The torso and legs of this toy robot are also a link of the mechanism that folds it into a car. It has a hinge at each end and no drive of its own. Datum: the leg hinge's axis, 44.5 mm above the floor, with the robot standing; x left, y backward, z up.

At the datum, chassis cheeks stand outside the legs from x ±26.8 to ±29.0. The upper hinge is at y −4.5, z 98.2, where the chest's frame arms fill x ±15.5 to ±20.4. All hinge pins are 2 mm steel.

In the car the torso is turned 102° forward and lies face down over the floor. Under its waist is then the caster's bridge, within x ±9, which reaches 36.8 ahead of the leg axis and 15.4 above the floor. Under its shins are the feet, whose top edge is 2.2 ahead of the leg axis and 37.3 above the floor. The torso's front will carry eight decorative plates, up to 3.5 mm proud, which must clear the floor, the bridge and the feet too. The head, 18 wide over the ears, then lies against its top edge.

A child may lift the 320 g toy by it, which puts 1.6 N on each leg hinge. 200,000 a year.

As a link, this part must hold two axes parallel; as a figure, it needs a deep, shaped front. An ABS shell, open at the back, does both. It is pulled toward the front, with a 1.4 skin and 1.3 side walls. Side pins in the tool core the hinge holes.

Folding limits the depth. The chest's deepest point is 21.6 ahead of the leg axis and 76.5 above it. Turned 102°, it lies about 7 mm over the floor, which leaves room for the plates. The waist lies only about 3 over the caster's bridge, so a plate can't be 3.5 proud there: at 2.1 it clears the bridge by about 0.7. The shins lie only about 2 over the feet's top edge, so a plate can't be 3.5 proud there either: at 1.1 it clears the feet by about 0.9.

The pins are pressed into the torso and turn in its neighbours. Pads inside the legs make those holes 4 mm long. At the top, two lugs 3.9 thick reach up to the chest hinge, with about 0.5 to the frame arms, and gussets tie them to the shell. The legs end at x ±26.2, 0.6 from the cheeks.

A scallop in the top edge makes room for the head. Thirteen 2.4 holes place the plates for cementing.

The model, in build123d:

```python
"""Torso, as it stands in the robot. The origin lies on the floor, 62 behind the leg hinge's axis and 44.5 below it."""

from functools import cache
from math import acos, radians, sin, tan
from build123d import *

WALL, SKIN, DRAFT = 1.2, 1.4, 1.0
PILOT_D = 1.8
PRESS_D = 1.97
CABIN_HINGE, TORSO_HINGE, SHOULDER = (-21, 51.5), (-62, 44.5), (-128, 35)
CHEST_PIN_Y = -157
SHOULDER_UP = (CABIN_HINGE[0] + SHOULDER[1] - CABIN_HINGE[1], CABIN_HINGE[1] + CABIN_HINGE[0] - SHOULDER[0])
RISE = (SHOULDER_UP[0] - SHOULDER[0], SHOULDER_UP[1] - SHOULDER[1])
CHEST_PIN = (CHEST_PIN_Y, TORSO_HINGE[1] - RISE[1] / 2 - (CHEST_PIN_Y + RISE[0] / 2 - TORSO_HINGE[0]) * RISE[0] / RISE[1])
CHEST_PIN_UP = (CHEST_PIN[0] + RISE[0], CHEST_PIN[1] + RISE[1])
TORSO_RIBS = (0, 9, 17, 30)
TORSO_FRONT = [(36, -65.4, -65.2, -65, -64.6), (52, -67.6, -67.2, -66.8, -65.2), (67, -71, -68.6, -67.4, -64.6), (82, -78.6, -76.4, -73.4, -69), (94, -81.2, -79.8, -75.2, -69.6),
               (99, -80.6, -79.2, -74.6, -68.6), (110, -83, -81, -76.4, -69.4), (121, -83.6, -81.4, -77, -70.6), (130, -81.6, -80.2, -76.6, -71)]
TORSO = [(17.4, 127.2), (19.8, 119), (19.4, 101), (22.2, 99.8), (22, 88.6), (19, 86), (20.8, 78), (26.2, 67.4), (26.2, 43), (24.6, 39.8), (12, 39.8), (11.6, 62), (6.6, 67.4)]
TORSO_BACK = [(-71, 132), (-71, 107), (-66.6, 103.5), (-66, 88), (-59, 72), (-56.6, 58), (-56.8, 42.6), (-59.6, 39.4), (-59.6, 30), (-40, 30), (-40, 132)]
NECK_LUG_X, LEG_LUG_X = (11.2, 15.1), 22.2
NECK_GUSSET = [(-80, 126.6), (-72.2, 126.6), (-72.6, 122), (-78, 110), (-80, 110)]
SCALLOP = [(9.6, -70), (8.4, -76.4), (0, -78.4)]
HIP_BLOCK, BELLY_BAND = [(6.3, 95.4), (7.4, 90), (10.6, 90), (12.4, 96.2)], [(0, 98.8), (6.2, 99.4), (8.6, 101.4), (9.4, 99.8), (6.2, 97.2), (0, 96.4)]
FLANK_PLATES = [([(18.7, 112.4), (20.5, 111.6), (20.3, 101.6), (18.6, 101.6)], -73.4), ([(18.5, 85), (20.3, 85.2), (21.8, 78.6), (20, 78.4)], -68.6)]  # outline, front y
ARMOUR_T = 1.3
GROIN_PEG = (0, 77)
CHEST_PEG, CREST_PEG, WAIST_PEG, THIGH_PEG, SHIN_PEGS = (8, 111), (3.6, 120), (17, 93), (13.2, 75.4), [(19, 62), (18, 47)]
PEG_D = 2.4


def spot(axis, u, v, h):
    """The point at (u, v) of a sketch across an axis, h along it. Sketches across x are (y, z), across y (x, z), across z (x, y)."""
    return Vector({"x": (h, u, v), "y": (u, h, v), "z": (u, v, h)}[axis])


def whole(half):
    """A symmetric outline from its half."""
    return [*half, *((-p[0], *p[1:]) for p in reversed(half) if p[0])]


def rect(u0, u1, v0, v1, r=0):
    return [(u0, v0, r), (u1, v0, r), (u1, v1, r), (u0, v1, r)]


def inset(corners, d):
    """The outline moved inward by d. A corner is (u, v) or (u, v, radius)."""
    pts = [Vector(*p[:2]) for p in corners]
    way = 1 if sum(a.cross(b).Z for a, b in zip(pts, pts[1:] + pts[:1])) > 0 else -1
    out = []
    for k, p in enumerate(pts):
        a, b = (p - pts[k - 1]).normalized(), (pts[(k + 1) % len(pts)] - p).normalized()
        q = p + Vector(-a.Y - b.Y, a.X + b.X) * (way * d / (1 + a.dot(b)))
        r = corners[k][2] if len(corners[k]) > 2 else 0
        out.append((q.X, q.Y, r and max(r - d * way * (1 if a.cross(b).Z > 0 else -1), 0.2)))
    return out


def outline(points, radii):
    """A closed wire through the points, its corners rounded."""
    ends = []
    for k, (p, r) in enumerate(zip(points, radii)):
        a, b = (points[k - 1] - p).normalized(), (points[(k + 1) % len(points)] - p).normalized()
        half = acos(max(a.dot(b), -1)) / 2
        ends.append((p + a * (r / tan(half)), p + (a + b).normalized() * (r / sin(half) - r), p + b * (r / tan(half))) if r else (p, None, p))
    edges = []
    for (start, mid, end), after in zip(ends, ends[1:] + ends[:1]):
        if mid is not None:
            edges.append(Edge.make_three_point_arc(start, mid, end))
        edges.append(Edge.make_line(end, after[0]))
    return Wire(edges)


def sketch(axis, corners, h):
    return outline([spot(axis, *p[:2], h) for p in corners], [p[2] if len(p) > 2 else 0 for p in corners])


def prism(axis, corners, a, b, draft=DRAFT):
    """The outline extruded from a to b; the draft narrows it toward b."""
    if not draft:
        return Solid.extrude(Face(sketch(axis, corners, a)), spot(axis, 0, 0, b - a))
    return Solid.make_loft([sketch(axis, corners, a), sketch(axis, inset(corners, abs(b - a) * tan(radians(draft))), b)], ruled=True)


def rib(axis, corners, a, b, base, lean=1, draft=DRAFT):
    """The outline extruded from a to b across the mould's pull: it is that thick where its coordinate number `lean` is `base`, and thins away from there."""
    thin = [abs(p[lean] - base) * tan(radians(draft)) * (1 if b > a else -1) for p in corners]
    radii = [p[2] if len(p) > 2 else 0 for p in corners]
    return Solid.make_loft([outline([spot(axis, *p[:2], h + s * t) for p, t in zip(corners, thin)], radii) for h, s in ((a, 1), (b, -1))], ruled=True)


def post(axis, at, d, a, b, draft=0.6):
    """A round boss, peg or hole of diameter d at a; the draft narrows it toward b."""
    plane, length = Plane(spot(axis, *at, a), z_dir=spot(axis, 0, 0, b - a)), abs(b - a)
    if not draft:
        return Solid.make_cylinder(d / 2, length, plane)
    return Solid.make_cone(d / 2, d / 2 - length * tan(radians(draft)), length, plane)


def bore(axis, at, d, a, b):
    return post(axis, at, d, a, b, 0)


def pilot(axis, at, a, b, d=PILOT_D):
    """A pin or screw hole from a to b, with a lead-in at its mouth; a deep screw hole has draft."""
    hole = post(axis, at, d + 0.1, a, b) if d == PILOT_D and abs(b - a) > 6 else bore(axis, at, d, a, b)
    return hole + post(axis, at, d + 0.5, a, a + (0.3 if b > a else -0.3), 45)


def flipped(shape):
    return shape.mirror(Plane.YZ)


def pair(*shapes):
    return [*shapes, *map(flipped, shapes)]


def cut(*shapes):
    add(list(shapes), mode=Mode.SUBTRACT)


def stations(rows, count):
    """Sections at even steps, on curves that pass through the rows without overshooting them."""
    at, flat = [r[0] for r in rows], [[c for p in r[1:] for c in p] for r in rows]
    rates = [[(v - u) / (t - s) for u, v in zip(a, b)] for a, b, s, t in zip(flat, flat[1:], at, at[1:])]
    slopes = [rates[0], *([2 * p * q / (p + q) if p * q > 0 else 0 for p, q in zip(a, b)] for a, b in zip(rates, rates[1:])), rates[-1]]
    for i in range(count):
        s = at[0] + (at[-1] - at[0]) * i / (count - 1)
        k = min(sum(s >= t for t in at) - 1, len(at) - 2)
        h = at[k + 1] - at[k]
        t = (s - at[k]) / h
        r = [(1 + 2 * t) * (1 - t) ** 2 * a + t * (1 - t) ** 2 * h * p + t * t * (3 - 2 * t) * b + t * t * (t - 1) * h * q for a, b, p, q in zip(flat[k], flat[k + 1], slopes[k], slopes[k + 1])]
        yield s, list(zip(r[::2], r[1::2]))


def layer(form, axis, corners, a, b, outer, inner):
    """The part of an outline that lies between two depths of a form."""
    return (prism(axis, corners, a, b) & form(outer)) - form(inner)


@cache
def torso_form(depth):
    """All that lies behind the torso's front, moved back by depth."""
    rows = [(z, *((x, y + depth) for x, y in zip(TORSO_RIBS, ys))) for z, *ys in TORSO_FRONT]
    return Solid.make_loft([sketch("z", whole([*half, (TORSO_RIBS[-1], -45 + depth)]), z) for z, half in stations(rows, 18)])


def relief(corners, height, floor=0.03):
    """A plate that follows the torso's front, from floor to height above it."""
    return layer(torso_form, "y", corners, -64, -90, -height, -floor)


def mirrored(*places):
    return [(s * x, z) for x, z in places for s in (1, -1)]


cy, cz = CHEST_PIN_UP
with BuildPart() as torso:
    add(prism("y", whole(TORSO), -60, -88, 0.6) & torso_form(0))
    add(prism("y", whole(TORSO), -60, -55, 0.6))
    cut(prism("y", inset(whole(TORSO), WALL + 0.1), -54, -88, 0.6) & torso_form(SKIN))
    add(pair(prism("y", rect(LEG_LUG_X, 25.6, 41, 48), -65.5, -55, 0.6)))
    add([*pair(relief(HIP_BLOCK, ARMOUR_T, -0.6)), relief(whole(BELLY_BAND), 0.8, -0.6)])
    add(pair(*(prism("y", plate, -60, front, 0.6) for plate, front in FLANK_PLATES)))
    for k in range(5):  # ribs on the flanks of the thighs
        x, z = 21.4 + 1.1 * k, 76.8 - 2.2 * k
        add(pair(prism("y", rect(x - 0.7, x + 1.1, z - 0.55, z + 0.55), -61.6, -66 + 0.2 * k, 0.6)))
    cut(prism("x", TORSO_BACK, -30, 30, 0), prism("z", whole(SCALLOP), 124, 130, 0))  # the head lies in the scallop
    add(pair(rib("x", [(-77.6, 126.2), (-79.6, 133.6), (cy - 3.4, cz + 3.2), (cy + 3.2, cz + 3.2, 2.6), (cy + 3.2, cz - 2.6, 2), (-73.6, 132.4), (-72, 126.2)], *NECK_LUG_X, cy + 3.2, 0, 0.6)))
    add(pair(rib("x", NECK_GUSSET, NECK_LUG_X[0] + 1.2, NECK_LUG_X[1] - 1.2, -80, 0, 0.6) & torso_form(0.7)))
    cut(*pair(pilot("x", TORSO_HINGE, 26.2, LEG_LUG_X - 1, PRESS_D)), bore("x", CHEST_PIN_UP, PRESS_D, -16, 16))
    cut(*(bore("y", at, PEG_D, -90, -62) for at in [GROIN_PEG, *mirrored(CHEST_PEG, CREST_PEG, WAIST_PEG, THIGH_PEG, *SHIN_PEGS)]))

result = torso.part
```
